- Top of a control box that hangs under a cart's deck; every cable enters through it.
- Datum: the middle of the box's back, outer face; y forward.
- The box's back and sides are a U of 1.5 sheet, 400 wide outside and 182.5 deep, with inside corner radii of 1.5. A front frame closes it at y 182.5.
- Switchgear stands on a plate at y 12 and reaches forward to y 85.
- Cables: five power leads of 8.5 to 10 mm, and nine cables of 4 to 7 mm. Three of the nine go to a hole in a deck rib at y 162.
- Glands: M20 and M16; their nuts are 30 and 25.4 across corners and are turned by spanner from inside.
- Dust; 160 of free height above, 90 where a deck rib crosses. 60 a year.

Fourteen glands have to fit one small sheet and still leave room for a spanner. They stand in three rows, at y 70, 125 and 162. The front row lines up with the deck rib's hole, so its three cables run straight across. The middle row takes the power leads that rise in front of the switchgear.

Glands are 50 apart along each row, and the rows are staggered where they are closest. The nearest two centres are then 45 apart, against 28 for nuts that touch.

The holes are 20.5 and 16.5, half a millimetre over the threads.

The sheet is 397 × 181, so it drops inside the U and is welded flush round its edge. Its rear corners are rounded to 1.7 to clear the U's bends. It is laser-cut 1.5 mm DC01, like the sheet it joins, and is powder-coated after welding.

The part in build123d (millimetres):

```python
"""Box roof. The origin is in the sheet's mid-plane; z points down into the box, and x to the right as seen from the front."""

from build123d import *

WAY_Y = (78, 200, 2633)
BOX_W = 400
SHEET = 1.5
FRAME_Y = 56
BACK_Y = 240
SHELL_D = BACK_Y - FRAME_Y - SHEET
GLAND_ROWS = (WAY_Y[0], 115, 170)
GLANDS = {"charge +": (-125, 0, 16), "pilot": (-75, 0, 16), "charge -": (-25, 0, 16),
          "B-": (-100, 1, 20), "U": (-50, 1, 20), "V": (0, 1, 20), "W": (50, 1, 20), "encoder": (100, 1, 16),
          "B+": (-150, 2, 20), "rear stop": (-100, 2, 16), "beacon": (-50, 2, 16), "brake": (0, 2, 16), "rear limit": (50, 2, 16), "front limit": (100, 2, 16)}
STANDING = (Align.CENTER, Align.MIN)


def end_panel(width, depth, t):
    """The plate that closes a U of this outside size; its origin is in the U's base."""
    with BuildSketch() as outline:
        with Locations((0, t)):
            Rectangle(width - 2 * t, depth - t, align=STANDING)
        fillet(outline.vertices().group_by(Axis.Y)[0], t + 0.2)
    return outline.sketch


with BuildPart() as roof:
    extrude(end_panel(BOX_W, SHELL_D, SHEET), amount=SHEET / 2, both=True)
    for x, row, size in GLANDS.values():
        with Locations((x, BACK_Y - GLAND_ROWS[row])):
            Hole(size / 2 + 0.25)

result = roof.part
```
